One of these holds the tab end of each pouch cell in a stack of four, at 7 mm pitch. Datum: midway between two steel sleeves, at the layer's base; x towards the tabs' tips.

- Sleeves: 16 mm across, at y = ±95, pushed in from above. They are earthed; the cells are not.
- Cell: sealed end 0.4 mm thick, underside at z = 3.35, from x = -31.5 to -17.5. It has 4.6 mm holes at x = -23.5, y = -90 and 78.
- Tabs: 48 mm wide, centred on y = ±42.
- Above each layer but the top one lies a 2 mm busbar or beam, from z = 6.05 to 8.05. The busbars' back edges are at x = -14.5, and 4 mm of bar is free beside each tab edge. Hold them between this piece and the next one up.
- The lid meets the sleeves' tops 9 mm above the top layer's base and must seat on steel.

Shock passes through the cells' adhesive, so this piece only locates. 4,800,000 a year.

This is a locating part with fine detail in very large numbers, so I mould it in flame-retardant PBT-GF30, with 1 degree of draft on the bores, the ledges and the eyes above the shelf. The pins, rings and other short walls are straight.

A 14 mm shelf, 2.3 mm thick, lies under the sealed end. Two 4 mm pins pass through the cell's uneven holes, so a reversed cell will not go on. Their ends are staked into 7 mm heads.

The eyes have a 16.3 mm bore. Four crush ribs, 2.5 mm long, stand 0.05 mm into the sleeve and take up tolerance without a hard press fit. On top of each eye a ring nests in the eye above, so no straight gap opens from the cells to the earthed sleeve. The ring ends in three pips 0.8 mm across, which the lid can flatten until it meets the sleeve.

Four ledges, 2 mm wide, stand beside the tabs at y = ±16 and ±68. They rise to z = 6.05 and reach 3 mm under the busbar's back edge. The web of the next spacer closes the grip from above.

CAD program (build123d, mm):

```python
"""Front spacer. Carries a cell's tab end. Its ledges and the spacer above grip the busbars' back edges, or the beam."""

from build123d import *

CELL_X = -8.5  # middle of the cells; this and FRONT_X, the sleeves' place, are measured from the case's middle
FRONT_X = 136
FRONT_Y = 95
SLEEVE_D = 16
CELL_T = 6.9
SEAL_T = 0.4
GLUE_T = 0.1
POCKET = (226, 198, 6)
PITCH = CELL_T + GLUE_T
CELL_Z = GLUE_T + CELL_T / 2
TAB_Y = 42
BAR_T = 2
PLAY = 0.1
DRAFT = 1
WEB = 2.3
RIB = 2
LEAD = 0.5
CRUSH_R, CRUSH_L, CRUSH = 0.8, 2.5, 0.05  # crush ribs, short enough to give before their wall, and how far they stand into what they grip
EYE_D = 20.6
EYE_BORE = 16.3
RING_D = 18.4
RING_H = 2
PIPS, PIP_D, PIP_H = 3, 0.8, 0.5  # a ring ends in pips, which the lid flattens until it seats on the sleeve
SHELF_Z, SHELF_W = CELL_Z - SEAL_T / 2, 14  # the shelf under a pouch's sealed end
WEB_Z, SHELF_X = SHELF_Z - WEB, POCKET[0] / 2 + 1 + SHELF_W / 2
PIN_D = 4
HEAD_D = 7
HEAD_H = 1.8
FRONT_PINS = (-90, 78)
LEDGE_L = 5
LEDGE_PITCH = 52


def crush_rib():
    """A round rib along z, its crown just past x = 0 and its top tapered as a lead-in."""
    with BuildPart() as rib:
        with BuildSketch(), Locations((CRUSH_R - CRUSH, 0)):
            Circle(CRUSH_R)
        extrude(amount=CRUSH_L)
        chamfer(rib.edges().sort_by(Axis.Z)[-1], LEAD)
    return rib.part


def stake(diameter, grip, head_d, head_h, staked):
    """A pin as it is staked, or as it is moulded."""
    with BuildPart() as pin:
        with BuildSketch():
            Circle(diameter / 2)
        extrude(amount=grip if staked else grip + head_h * (head_d / diameter) ** 2)
        if staked:
            with Locations((0, 0, grip + head_h / 2)):
                Cylinder(head_d / 2, head_h)
    return pin.part


def spacer(web, eye_y, pins, staked):
    """A web with two eyes that grip the sleeves, and pins that are staked over the pouch's sealed end."""
    rib, pin = crush_rib(), stake(PIN_D, SEAL_T, HEAD_D, HEAD_H, staked)
    with BuildPart() as body:
        extrude(web.moved(Pos(Z=WEB_Z)), amount=WEB)
        with BuildSketch(Plane.XY.offset(SHELF_Z)) as eyes, GridLocations(0, 2 * eye_y, 1, 2):
            Circle(EYE_D / 2)
        extrude(amount=PITCH - SHELF_Z, taper=DRAFT)
        extrude(eyes.sketch, amount=-SHELF_Z)
        with GridLocations(0, 2 * eye_y, 1, 2):
            Cylinder(RING_D / 2 + 1.5 * PLAY, 2 * RING_H, mode=Mode.SUBTRACT)
            with Locations((0, 0, PITCH + (RING_H - PIP_H) / 2)):
                Cylinder(RING_D / 2, RING_H - PIP_H)
            with Locations((0, 0, PITCH + RING_H - PIP_H / 2)), PolarLocations((RING_D - PIP_D) / 2 - PLAY, PIPS):
                Cylinder(PIP_D / 2, PIP_H)
        with BuildSketch(Plane.XY.offset(RING_H)), GridLocations(0, 2 * eye_y, 1, 2):
            Circle(EYE_BORE / 2)
        extrude(amount=PITCH, taper=-DRAFT, mode=Mode.SUBTRACT)
        with Locations((0, 0, RING_H)), GridLocations(0, 2 * eye_y, 1, 2), PolarLocations(SLEEVE_D / 2, 4, 45):
            add(rib)
        with Locations((0, 0, SHELF_Z)), Locations(pins):
            add(pin)
    return body.part


staked = True

shelf = CELL_X + SHELF_X - FRONT_X
ledges = [(shelf + (SHELF_W + LEDGE_L) / 2, side * TAB_Y + end * LEDGE_PITCH / 2) for side in (-1, 1) for end in (-1, 1)]
with BuildSketch() as web:
    with Locations((shelf, 0)):
        RectangleRounded(SHELF_W, 2 * FRONT_Y + EYE_D + RIB, RIB)
        with GridLocations(0, 2 * FRONT_Y, 1, 2):
            Rectangle(-shelf, EYE_D - 2 * RIB, align=(Align.MIN, Align.CENTER))
    with Locations(ledges):
        Rectangle(LEDGE_L, RIB)
with BuildPart() as front:
    add(spacer(web.sketch, FRONT_Y, [(shelf, y) for y in FRONT_PINS], staked))
    with BuildSketch(Plane.XY.offset(SHELF_Z)), Locations(ledges):
        Rectangle(LEDGE_L, RIB)
    extrude(amount=PITCH - WEB - BAR_T, taper=DRAFT)

result = front.part
```
